- Two of these carry the flat steel crescent behind a robot's front bumper, and pass knocks from it into the chassis.
- Datum: level with the crescent's upper face, directly below the middle of a locating slot in the chassis. y points ahead, z up.
- Chassis: 4 mm steel plate, underside at z = 136.7 mm. The slot is 4.2 mm wide and 14.2 mm long in y.
- Crescent: 4 mm steel, with its upper face free from y = 30 to 69 mm.
- A plastic skirt's flange lies against the chassis from y = 19 mm on.
- Load: 350 N rearward at the crescent, when the wheels push at peak torque and one arm takes it all. Other brackets take sideways knocks.
- Both joints are permanent.
- Dry, dusty underside of an indoor machine.
- 3,000 a year.

The load acts in one plane, so a flat gusset standing in that plane is enough. Laser-cut 4 mm mild steel needs no bend, and the same piece serves left and right.

The head runs from y = -35 to 15 mm, which gives 50 mm of weld and stops short of the skirt's flange. The web then slants forward to a foot from 33 to 62 mm, wholly on the crescent.

The weld line sees the largest moment: 350 N x 136.7 mm = 48 Nm. For a section 4 x 50 mm that is 48,000 / 1,667 = 29 MPa, far below the steel's 235 MPa.

A tab 14 mm long and 3 mm high enters the slot and sets the place before welding. The gusset's inside and outside turns are rounded to 10 mm. It is powder coated with the chassis.

The part in OpenSCAD (millimetres):

```openscad
// Nose arm. Its origin is under its tab, level with the crescent's upper face.

$fn = 96;
eps = 0.01;

BASE_TOP = 183;  // top of skirts and bumper, underside of the chassis
CHASSIS_T = 4;
TAB = 14;
TAB_HIGH = 3;
BRUSH_X = 270;
BRUSH_Z = 7;
BRUSH_TILT = 3;
GEARBOX_Z = 33;
BRUSH_BRACKET_T = 4;
BRUSH_KNEE_X = 227;

// The height of the middle of a brush bracket's leaning leg.
function brush_leg(x) =
    BRUSH_Z + (GEARBOX_Z - BRUSH_BRACKET_T / 2) / cos(BRUSH_TILT) - (x - BRUSH_X) * tan(BRUSH_TILT);

NOSE_CARRIER_Z = brush_leg(BRUSH_KNEE_X) + BRUSH_BRACKET_T / 2;
NOSE_CARRIER_TOP = NOSE_CARRIER_Z + CHASSIS_T;

top = BASE_TOP - NOSE_CARRIER_TOP;
gusset = [
    [33, 0], [62, 0], [62, 25, 10], [15, top - 25, 10],
    [15, top], [-35, top], [-35, top - 20, 10], [-10, 60, 10]
];

function xy(p) = [p[0], p[1]];
function unit(v) = v / norm(v);

// The arc of radius r that rounds corner p between its neighbours a and b.
function corner(a, p, b, r) =
    let (
        u = unit(a - p),
        v = unit(b - p),
        half = acos(u * v) / 2,
        centre = p + unit(u + v) * r / sin(half),
        start = p + u * r / tan(half) - centre,
        from = atan2(start[1], start[0]),
        turn = (u[0] * v[1] - u[1] * v[0] < 0 ? 1 : -1) * (180 - 2 * half),
        steps = ceil($fn * abs(turn) / 360)
    )
    [for (i = [0 : steps]) centre + r * [cos(from + turn * i / steps), sin(from + turn * i / steps)]];

// A polygon; a point's third number rounds its corner.
module outline(points) {
    n = len(points);
    polygon([
        for (i = [0 : n - 1])
            let (p = points[i])
            each len(p) > 2
                ? corner(xy(points[(i + n - 1) % n]), xy(p), xy(points[(i + 1) % n]), p[2])
                : [p]
    ]);
}

rotate([90, 0, 90])
    linear_extrude(CHASSIS_T, center = true)
        union() {
            outline(gusset);
            translate([-TAB / 2, top - eps])
                square([TAB, TAB_HIGH + eps]);
        }
```
